The outlet valve of a hand-operated reagent dispenser closes on a separate seat, which also keeps its ball inside when the valve is unscrewed. Taking the valve body's nose face as datum, the seat enters a 6.2 mm hollow, 3.8 mm deep; on the other side, the port's flat shoulder lies 1.2 mm away in an 8.5 mm bore, with a 3 mm liquid passage at its centre. A 5 mm ceramic ball must rest with its centre 4.54 mm in from the datum, in a 6 mm chamber behind the hollow, pressed on by a 0.28 N spring, and should open between 0.2 and 0.4 bar. The joint between body and port must hold 2.5 bar of dilute acid, alkali or alcohol, and survive steam at 121 °C. The yearly need is 20,000.

Three jobs fall to one small piece: ball seat, retainer and washer. PTFE does all three, since it resists the liquids and yields enough to seal under clamp. It is turned from rod.

The stem is 6.28 mm across, 0.08 mm tight in the hollow, and 3.5 mm long, so it stops short of the hollow's end. A 7.8 mm flange, 1.2 mm thick, fills the space between nose and shoulder and is squeezed as the valve is tightened. It clears the port's bore by 0.35 mm a side.

A 90° cone opens from the 3 mm bore to 5 mm at the stem's end. The ball touches it on a circle 5 × cos 45° = 3.54 mm across, an area of 9.8 mm². The spring therefore lets go at 0.28/9.8 = 0.029 MPa, or 0.29 bar, in the middle of the range asked for.

The part in FreeCAD (millimetres):

```python
"""Valve seat."""

import FreeCAD as App
import Part
from FreeCAD import Vector

PASSAGE_D = 3
SEAT_D = 5
GRIP = 0.08
WASHER_D = 7.8
WASHER_T = 1.2
PLUG_L = 3.5
SEAT_PLUG = 6.2


def plug_outline(plug):
    """A plug that shuts the ball into its valve; its flange is the sealing washer between valve and block."""
    r = (plug + GRIP) / 2
    return [(PASSAGE_D / 2, -WASHER_T), (WASHER_D / 2, -WASHER_T), (WASHER_D / 2, 0), (r, 0), (r, PLUG_L - 0.3), (r - 0.3, PLUG_L)]


outline = plug_outline(SEAT_PLUG) + [(SEAT_D / 2, PLUG_L), (PASSAGE_D / 2, PLUG_L - (SEAT_D - PASSAGE_D) / 2)]
points = [Vector(x, 0, z) for x, z in outline]
profile = Part.Face(Part.makePolygon(points + points[:1]))
seat = profile.revolve(Vector(0, 0, 0), Vector(0, 0, 1), 360)

result = seat
Part.show(result)
```
